Left side plate of a spring mechanism for an indoor 12 kV breaker: it carries shafts and motor and hangs the module on the breaker. 1,500 a year. Places are (mm ahead of mounting face, mm above bay floor). Its inner face is 30 mm left of the middle.
- Breaker: three M8 bolts, 50 left of middle, 91, 210, 230 up.
- Bearings: 32 mm (129,143), 28 (80,124.5), 21 (129,234); camshaft housing 32 (80,192); output bush 24 (102,268).
- Motor: 62 across, pilot 22 (82,37), four M4 on 46 at 45°.
- Spring anchor: 20 mm rod (16,36), pulled up with 1.3 kN.
- Ties: M8 (32,62), (41,158). Gearbox: M6 (147,27), (149,87), (54,70), (54,86); dowels 5 (148,72), (54,58).
- Pins: 8 mm (103,237); 6 mm (68,155), (123,218), (39,223.5), (117.5,248.6).
- Front buttons: 24 across, 21 left of middle, 168 and 213 up, stroke 8.
- Breaker's shaft: 40 clear round (65,272.5), open rearward.

Five shafts and a motor need true positions, and the mounting bolts stand 15 mm outside the plate. One 5 mm S235 sheet does both: laser-cut, bent once and zinc plated. The bearing seats are bored in one milling set-up after bending, so the bend can't shift them.

- The rear flange turns outward to reach the bolts. A 16 mm washer there clears the bend's radius by 2 mm.
- At the anchor the rod presses with 1,300 N/(20 × 5 mm) = 13 MPa, and at least 6 mm of steel surrounds its bore.
- The foot drops to 6 mm above the floor, level with the motor's lowest point.
- The button heads overlap the plate by 3 mm, so two notches 16 mm deep in the front edge let them travel.
- A round-ended slot, 41 mm high and open to the rear, clears the breaker's shaft.

Smaller holes take switches, wiring and accessories.

The part in FreeCAD (millimetres):

```python
"""Left plate. x runs right from the middle, y back from the plate's front edge and z up from the bay floor.

The mounting face is y = 160, so a place's y is 160 less its distance ahead of that face.
"""

import math
import FreeCAD as App
import Part
from FreeCAD import Vector


def polar(centre, radius, angle):
    return (centre[0] + radius * math.cos(math.radians(angle)), centre[1] + radius * math.sin(math.radians(angle)))


def heading(start, end):
    return math.degrees(math.atan2(end[1] - start[1], end[0] - start[0]))


def swung(point, centre, angle):
    return polar(centre, math.dist(centre, point), heading(centre, point) + angle)


RUN = 0.05
SEAT = 0.01
CLEAR = {2.5: 2.9, 3: 3.4, 4: 4.5, 5: 5.5, 6: 6.6, 8: 9}
LEG_HOLE = 1.2
PLATE, INNER = 5, 30
OUTER = INNER + PLATE
PLATE_TOP, PLATE_BACK, HEEL_Z = 307, 160, 20
FLANGE_X, FLANGE_Z = 61, (63, 252)
MOUNT_X, MOUNT_D, MOUNT_Z = 50, 10, (91, 210, 230)  # M8 bolts into the breaker's frame
HORN_Y, BAY_Y, BAY_TOP = 112, 74.5, 293
HORN_HOLE, HORN_HOLES = 5.3, [(y, (BAY_TOP + PLATE_TOP) / 2) for y in (103, 85)]
LEFT_FOOT = [(0, 16), (35, 16), (35, 27, 3), (48, 27, 3), (58, 6, 14), (100, 6, 20), (116, HEEL_Z, 10)]
SPARE_D, SPARE_HOLES = 4.2, [(55, 296.5), (46, 296.5), (27, 301), (10.5, 296), (41.5, 280), (43.5, 160.5), (83, 149.5)]  # for accessories
SIGHT_D, SIGHT_HOLE = 10, (26, 171)
SPACERS = [(128, 62), (119, 158)]
MOTOR = (78, 37)
PINION = (80, 124.5)
CAM = (80, 192)
ANCHOR = (144, 36)
OUTPUT = (58, 268)
LATCH = (57, 237)
TRIP = (31, 234)
CLOSE = (31, 143)
ROCKER = (92, 155)
LEVER = (37, 218)
FRONT_SCREWS_LEFT = [(13, 27), (11, 87)]
WALL_SCREWS = [(106, 70), (106, 86)]
FRONT_DOWEL, WALL_DOWEL, BOX_DOWEL = (12, 72), (106, 58), (5, 12)  # they set both worm meshes
MOTOR_PILOT = 22
MOTOR_SCREWS = [polar(MOTOR, 23, 45 + 90 * k) for k in range(4)]
HOUSING_D = 32
HOUSING_SCREWS = [polar(CAM, 26, 67 + 120 * k) for k in range(3)]
ANCHOR_D = 20
AXLE = 8
LATCH_HUB = 8
LATCH_RESET = -2.3
LATCH_DOWEL = 6
LATCH_STOP = swung((42, LATCH[1] + LATCH_HUB + LATCH_DOWEL / 2), LATCH, LATCH_RESET)
RESET_POST = (121, 223.5)
BUSH_D = 24
PANEL_SCREWS = [(24, 182.5), (35, 199)]
NOTCHES, NOTCH_DEEP = [(157, 180), (200, 226)], 16
POST = 6
ROCKER_SPRING_HOLE = (104, 147)
SWITCH_HOLES = 23
STACK = (125.5, 134)
STACK_SCREWS = [polar(STACK, SWITCH_HOLES / 2, a) for a in (180, 0)]
READY_POSTS = [(24, 213.5), (38, 188)]
TERMINAL_SCREWS = [(61, 76), (61, 94)]
CABLE_WAY, CABLE_HOLE, CABLE_CLIPS = {-1: (122, 101), 1: (115, 120)}, 10, {-1: [(58, 146, 0)], 1: [(143, 238, 180), (143, 143, 180)]}
CLIP_REACH = 10
CLIP_SCREWS = {side: [polar((y, z), CLIP_REACH, angle) for y, z, angle in clips] for side, clips in CABLE_CLIPS.items()}
EARTH = (76.5, 105.5)


def outline(*corners):
    """A face through corners (x, y) or (x, y, radius)."""
    ends = []
    for k, corner in enumerate(corners):
        here = Vector(corner[0], corner[1], 0)
        if len(corner) == 2:
            ends.append([here])
        else:
            before, after = corners[k - 1], corners[(k + 1) % len(corners)]
            a = (Vector(before[0], before[1], 0) - here).normalize()
            b = (Vector(after[0], after[1], 0) - here).normalize()
            half, r = a.getAngle(b) / 2, corner[2]
            ends.append([here + a * (r / math.tan(half)), here + (a + b).normalize() * (r / math.sin(half) - r), here + b * (r / math.tan(half))])
    edges = []
    for before, end in zip(ends[-1:] + ends, ends):
        if (before[-1] - end[0]).Length > 1e-6:
            edges.append(Part.LineSegment(before[-1], end[0]).toShape())
        if len(end) == 3:
            edges.append(Part.Arc(*end).toShape())
    return Part.Face(Part.Wire(edges))


def folded(sheet, *line):
    """The section of a sheet bent along its middle line, with an inside radius of one thickness."""
    ways = [heading(a, b) for a, b in zip(line, line[1:])]
    sides = {1: [], -1: []}
    for point, before, after in zip(line, ways[:1] + ways, ways + ways[-1:]):
        bend = (after - before + 180) % 360 - 180
        for side, corners in sides.items():
            corner = polar(point, side * sheet / 2 / math.cos(math.radians(bend / 2)), before + bend / 2 + 90)
            corners.append((*corner, sheet if bend * side > 0 else 2 * sheet) if bend else corner)
    return outline(*sides[-1], *sides[1][::-1])


def bores(d, *places):
    """Cylinders along x at places (y, z)."""
    return [Part.makeCylinder(d / 2, 2 * FLANGE_X, Vector(-FLANGE_X, y, z), Vector(1, 0, 0)) for y, z in places]


BEARING = {"6001": (28, 8, 17.1), "6201": (32, 10, 18.4), "6801": (21, 5, 14.9)}  # ISO 15, bore 12: outside, width, inner ring


def bearing_seat(size):
    return BEARING[size][0] - SEAT


def side_plate(side, foot, front=()):
    """What both plates share: outline, rear flange and the bores that lie in line."""
    edge, bay = PLATE_BACK - 2 * PLATE, (BAY_TOP - FLANGE_Z[1]) / 2
    web = outline(*foot, (PLATE_BACK, HEEL_Z, 14), (PLATE_BACK, ANCHOR[1] + 8, 6), (edge, ANCHOR[1] + 17), (edge, FLANGE_Z[1]),
                  (BAY_Y, FLANGE_Z[1], bay), (BAY_Y, BAY_TOP, bay), (HORN_Y, BAY_TOP, 5), (HORN_Y, PLATE_TOP, 5), (0, PLATE_TOP, 8),
                  *front).extrude(Vector(0, 0, PLATE))
    # x, y, z of the drawing become y, z, x
    web.Placement = App.Placement(Vector(min(side * INNER, side * OUTER), 0, 0), App.Rotation(Vector(1, 1, 1), 120))

    middle, back = side * (INNER + PLATE / 2), PLATE_BACK - PLATE / 2
    flange = folded(PLATE, (middle, edge - 1), (middle, back), (side * FLANGE_X, back)).extrude(Vector(0, 0, FLANGE_Z[1] - FLANGE_Z[0]))
    flange.translate(Vector(0, 0, FLANGE_Z[0]))

    holes = [Part.makeCylinder(MOUNT_D / 2, 2 * PLATE_BACK, Vector(side * MOUNT_X, 0, z), Vector(0, 1, 0)) for z in MOUNT_Z]
    for d, *places in ((bearing_seat("6201"), CLOSE), (bearing_seat("6001"), PINION), (bearing_seat("6801"), TRIP), (BUSH_D, OUTPUT),
                       (ANCHOR_D, ANCHOR), (AXLE, LATCH), (CLEAR[8], *SPACERS), (CLEAR[6], *WALL_SCREWS),
                       (HORN_HOLE, *HORN_HOLES), (BOX_DOWEL[0], FRONT_DOWEL, WALL_DOWEL), (CABLE_HOLE, CABLE_WAY[side])):
        holes += bores(d, *places)
    return web.fuse(flange).removeSplitter().cut(holes)


notches = [corner for low, high in NOTCHES[::-1] for corner in ((0, high), (NOTCH_DEEP, high, 2), (NOTCH_DEEP, low, 2), (0, low))]
plate = side_plate(-1, LEFT_FOOT, notches)
holes = []
for d, *places in ((HOUSING_D, CAM), (MOTOR_PILOT, MOTOR), (CLEAR[4], *HOUSING_SCREWS, *MOTOR_SCREWS), (CLEAR[6], *FRONT_SCREWS_LEFT), (CLEAR[3], *PANEL_SCREWS), (5, EARTH),
                   (POST, ROCKER, LEVER, RESET_POST), (4, *READY_POSTS, *CLIP_SCREWS[-1]), (3, *STACK_SCREWS, *TERMINAL_SCREWS), (LEG_HOLE, ROCKER_SPRING_HOLE),
                   (LATCH_DOWEL + 2 * RUN, LATCH_STOP), (SIGHT_D, SIGHT_HOLE), (SPARE_D, *SPARE_HOLES)):
    holes += bores(d, *places)

result = plate.cut(holes)
Part.show(result)
```
